- Keeps the thin upper and lower skins of a small aircraft's wing in shape at one station, between the main spar and a rear web.
- Both wings need it at the same station, and they are mirror images. Four pieces a year.
- The gap from the spar's rear face to the web's front face is 105.5 at the rib's outer face, toward the wing tip. The spar runs at 6.5° to the web, so the gap is 105.7 at the rib's inner face.
- Heights of the skins' inner faces from the wing's chord plane: at the spar 18.5 above and 7.8 below; at the web 12.2 above and 5.0 below. Between them the skins curve gently.
- The next supports are about 110 away on each side.
- At 3 g the air load on the skins is about 1.3 kPa.
- Everything is bonded. No leads pass here.

The load is small: 0.105 × 0.11 m at 1.3 kPa makes about 15 N. What matters is a true edge for the skins and little weight, so 2 mm plywood is enough.

I keep the rib flat with square edges. Turned over, the same piece fits the other wing, and a laser cuts it without any tool. The wing tapers slightly across the 2 mm thickness, so the outline follows the smaller of the two sections.

It is about 26 mm high at the spar and 17 mm at the web. A 0.15 mm glue line is left along the skins and at both ends. At the spar, which slants across the square edge, it opens to 0.38 mm on the inner face, and the glue fills that. A slot of 83 × 9 mm takes out the middle, where the wood does least, and leaves at least about 5 mm above and below.

The part in CadQuery (millimetres):

```python
"""Second bay rib. x runs outward from its inner face, y aft with the spar's rear face at 291.5, z up from the chord plane."""

import math
import cadquery as cq

BOND = 0.15
WING_TIP = 960
WING_WALL = 0.75
WING_UP, WING_DOWN = 0.066, 0.03  # of the chord
WING = [(70, 93, 532, 1), (900, 284, 476, 1), (920, 289, 471, 0.96), (940, 297, 446, 0.88), (953, 311, 408, 0.76), (WING_TIP, 345, 357, 0.5)]
SPAR_FROM = (100, 240)
SPAR_SWEEP = 6.5
WEB_Y = 397
RIB_PLY = 2
BAY_RIB_X = (330, 550, 660, 770)


def smooth(xs, rows, x):
    """The row at x, on curves that pass through the given rows and never overshoot them."""
    k = min(max(sum(v <= x for v in xs) - 1, 0), len(xs) - 2)

    def rate(i, j):
        return (rows[i + 1][j] - rows[i][j]) / (xs[i + 1] - xs[i])

    def slope(i, j):
        if i in (0, len(xs) - 1):
            return rate(min(i, len(xs) - 2), j)
        p, q, a, b = rate(i - 1, j), rate(i, j), xs[i] - xs[i - 1], xs[i + 1] - xs[i]
        return 3 * (a + b) / ((2 * b + a) / p + (b + 2 * a) / q) if p * q > 0 else 0

    h = xs[k + 1] - xs[k]
    t = (x - xs[k]) / h
    return [(1 + 2 * t) * (1 - t) ** 2 * rows[k][j] + t * (1 - t) ** 2 * h * slope(k, j) + t * t * (3 - 2 * t) * rows[k + 1][j] + t * t * (t - 1) * h * slope(k + 1, j) for j in range(len(rows[k]))]


def fair(outline, points):
    """A spline through points, at even steps of its parameter."""
    ends = [tuple((-3 * p + 4 * q - r) * way / 2 for p, q, r in zip(a, b, c)) for (a, b, c), way in ((points[:3], 1), (points[:-4:-1], -1))]
    return outline.spline(points, tangents=ends, parameters=list(range(len(points))), scale=False)


def foil(s):
    """Half the thickness of a wing section at the share s of its chord, 1 at its deepest."""
    return (0.2969 * math.sqrt(s) - 0.126 * s - 0.3516 * s**2 + 0.2843 * s**3 - 0.1036 * s**4) / 0.1


def chordwise(count, s0=0.0, s1=1.0):
    """Shares of the chord, close together at the nose."""
    return [(math.sqrt(s0) + (math.sqrt(s1) - math.sqrt(s0)) * k / (count - 1)) ** 2 for k in range(count)]


DIP = 0.3  # how far a skin's face dips under the chord plane at its rim


def wing_row(x):
    if x <= WING[1][0]:
        return [a + (b - a) * (x - WING[0][0]) / (WING[1][0] - WING[0][0]) for a, b in zip(WING[0][1:], WING[1][1:])]
    rows = [(880, *wing_row(880)), *WING[1:]]
    return smooth([-math.sqrt(WING_TIP - r[0]) for r in rows], [r[1:] for r in rows], -math.sqrt(WING_TIP - x))


def wing_height(x, y, share):
    """How far the inside of a skin lies from the chord plane."""
    nose, tail, depth = wing_row(x)
    return share * depth * (tail - nose) * foil((y - nose) / (tail - nose)) - WING_WALL - DIP


def wing_floor(x, y):
    return BOND - wing_height(x, y, WING_DOWN)


def wing_roof(x, y):
    return wing_height(x, y, WING_UP) - BOND


def behind_spar(x):
    return SPAR_FROM[1] + (x - SPAR_FROM[0]) * math.tan(math.radians(SPAR_SWEEP)) + BOND


def ply_rib(x, fore, aft):
    """Flat, so that it serves either wing; from x outward, between two stations y."""
    nose, tail, _ = wing_row(x)
    ys = [nose + (tail - nose) * s for s in chordwise(9, *((y - nose) / (tail - nose) for y in (fore, aft)))]
    top = [(y, min(wing_roof(x + t, y) for t in (0, RIB_PLY))) for y in ys]
    bottom = [(y, max(wing_floor(x + t, y) for t in (0, RIB_PLY))) for y in ys[::-1]]
    least = min(ys[2], ys[-1], key=lambda y: wing_roof(x, y))
    low, high = wing_floor(x, least), wing_roof(x, least)
    outline = fair(cq.Workplane("YZ"), top).lineTo(*bottom[0])
    rib = fair(outline, bottom).close().extrude(RIB_PLY)
    slot = (
        cq.Workplane("YZ")
        .moveTo(round((fore + aft) / 2), round((low + high) / 2))
        .slot2D(round(aft - fore) - 22, round(high - low) - 8)
        .extrude(RIB_PLY)
    )
    return rib.cut(slot)


x = BAY_RIB_X[1]

result = ply_rib(x, behind_spar(x + RIB_PLY), WEB_Y - BOND)
```
